The forward end of a sliding electronics chassis needs a bulkhead that guides it along a tubular hull and carries a connector and sensors. Two a year.

Heights are from the hull axis:
- Bore: 246 mm, finished, not to be scratched. The inside may warm by 30 K.
- Tray, on the after face: three M5 × 16 screws, 50 mm below, at the centre and 55 mm to each side, through 4 mm of sheet and washer.
- Drawer connector, on the forward face: centre 94 mm from the axis, 65° to port from the top. Its back is 35 × 13 mm and passes through; two M4 screws 48 mm apart.
- Compass, 50 mm above: two M4 screws 32 mm apart. Desiccant 8 mm above and leak probe 110 mm below, each on an M4 stud.
- A bracket in the hull's roof is 88 mm wide and reaches down to 80 mm above the axis, with wires to 65 mm each side. The bulkhead must slide past under it.
- Air stirred by two 36 mm fans must pass.

It may rub as it slides, so it is acetal, which spares the bore's finish. A 244 mm disc, 12 mm thick, is turned from plate with chamfered edges. Acetal grows by 122 × 0.00011 × 30 = 0.4 mm on the radius, and the 1 mm gap allows for that.

The roof bracket sets the largest cut: a notch 136 mm wide, from 72 mm above the axis upward. It leaves 8 mm under the bracket and 3 mm beside the wires.

For air there are four round windows, two of 44 mm and two of 36 mm. Their 5,080 mm² is more than twice the two fans' full circles. A 36 × 14 mm slot passes the connector's back with half a millimetre all round.

All threads go right through: three M5 for the tray, which use the full 12 mm, and M4 for everything else. Windows, notch and slot are milled after turning.

CAD program (build123d, mm):

```python
"""Bulkhead. The hull axis is the z axis, which runs aft from the forward face; port is +x, and up is -y."""

import math
from collections import namedtuple
from functools import cache
from build123d import *

Drilling = namedtuple("Drilling", "at along d depth size pitch thread sink ream", defaults=(0, 0, 0, 0, False))
COARSE = {3: 0.5, 4: 0.7, 5: 0.8, 6: 1, 8: 1.25, 10: 1.5}
DOWN = (0, 0, -1)


def tapped(at, along, size, thread, pitch=None):
    """Tapped over the length thread, and drilled three pitches deeper."""
    pitch = pitch or COARSE[size]
    return Drilling(at, along, round((size - pitch) * 20) / 20, thread + 3 * pitch, size, pitch, thread)


SIDES = (-1, 1)  # starboard, port
TUBE_BORE_R = 123
TRAY_SCREWS_X, TRAY_SCREW_Z = (-55, 0, 55), -50
DOCK_R = 94
DOCK_ANGLES = (0, 65)
DOCK_W = 36
DOCK_H = 14
DOCK_SCREW_X = 24
BULKHEAD_R, BULKHEAD_T, BILGE_Z = TUBE_BORE_R - 1, 12, -110  # acetal grows 0.4 a side when the hull is warm
BULKHEAD_WINDOWS = [(s * x, z, radius) for s in SIDES for x, z, radius in ((52, 4, 22), (40, -82, 18))]  # for the air
NOTCH_HALF, NOTCH_Z, NOTCH_R = 68, 72, 10  # the notch passes under the roof bracket and its wires
COMPASS_Z, COMPASS_SCREW_X, DESICCANT_Z = 50, 16, 8


def corners(rows):
    """A half section's corners, each chamfer as its two ends."""
    points = []
    for before, here, after in zip(rows[-1:] + rows[:-1], rows, rows[1:] + rows[:1]):
        if len(here) == 2:
            points.append(here)
            continue
        for other in (before, after):
            share = here[2] / math.dist(here[:2], other[:2])
            points.append((here[0] + share * (other[0] - here[0]), here[1] + share * (other[1] - here[1])))
    return points


def section(rows):
    """The half section as a sketch on XZ, to be revolved about Z."""
    with BuildSketch(Plane.XZ) as sketch:
        with BuildLine():
            Polyline(*corners(rows), close=True)
        make_face()
    return sketch.sketch


@cache
def drilled_room(d, depth, size, thread, sink):
    """What drill, tap and countersink take away, down from z = 0."""
    mouth = (size or d) / 2
    rows = [(0, 0.5), (0, -depth - 0.3 * d), (d / 2, -depth)]
    if size:
        rows += [(d / 2, -thread), (mouth, -thread)]
    rows += [(mouth, mouth - sink / 2), (sink / 2, 0), (sink / 2, 0.5)] if sink else [(mouth, 0.5)]
    with BuildPart() as room:
        revolve(section(rows), Axis.Z)
    return room.part


def drill(holes):
    add([Plane(h.at, z_dir=-Vector(h.along)).location * drilled_room(h.d, h.depth, h.size, h.thread, h.sink) for h in holes], mode=Mode.SUBTRACT)


BULKHEAD = [(0, 0), (BULKHEAD_R, 0, 1.5), (BULKHEAD_R, BULKHEAD_T, 1), (0, BULKHEAD_T)]
BULKHEAD_HOLES = ([tapped((x, -TRAY_SCREW_Z, BULKHEAD_T), DOWN, 5, BULKHEAD_T + 2) for x in TRAY_SCREWS_X]
                  + [tapped((x, -z, BULKHEAD_T), DOWN, 4, BULKHEAD_T + 2) for x, z in ((0, BILGE_Z), (0, DESICCANT_Z), (-COMPASS_SCREW_X, COMPASS_Z), (COMPASS_SCREW_X, COMPASS_Z))])
BULKHEAD_DOCK = Rot(0, 0, DOCK_ANGLES[1]) * Pos(0, -DOCK_R)
BULKHEAD_DOCK_HOLES = [tapped(tuple((BULKHEAD_DOCK * Pos(s * DOCK_SCREW_X, 0, BULKHEAD_T)).position), DOWN, 4, BULKHEAD_T + 2) for s in SIDES]

with BuildPart() as disc:
    revolve(section(BULKHEAD), Axis.Z)
    for x, z, radius in BULKHEAD_WINDOWS:
        with Locations((x, -z)):
            Hole(radius)
    with BuildSketch():
        with Locations((0, -NOTCH_Z)):
            RectangleRounded(2 * NOTCH_HALF, BULKHEAD_R, NOTCH_R, align=(Align.CENTER, Align.MAX))
        with Locations(BULKHEAD_DOCK):
            SlotOverall(DOCK_W, DOCK_H)
    extrude(amount=BULKHEAD_T, mode=Mode.SUBTRACT)
    drill(BULKHEAD_HOLES + BULKHEAD_DOCK_HOLES)

result = disc.part
```
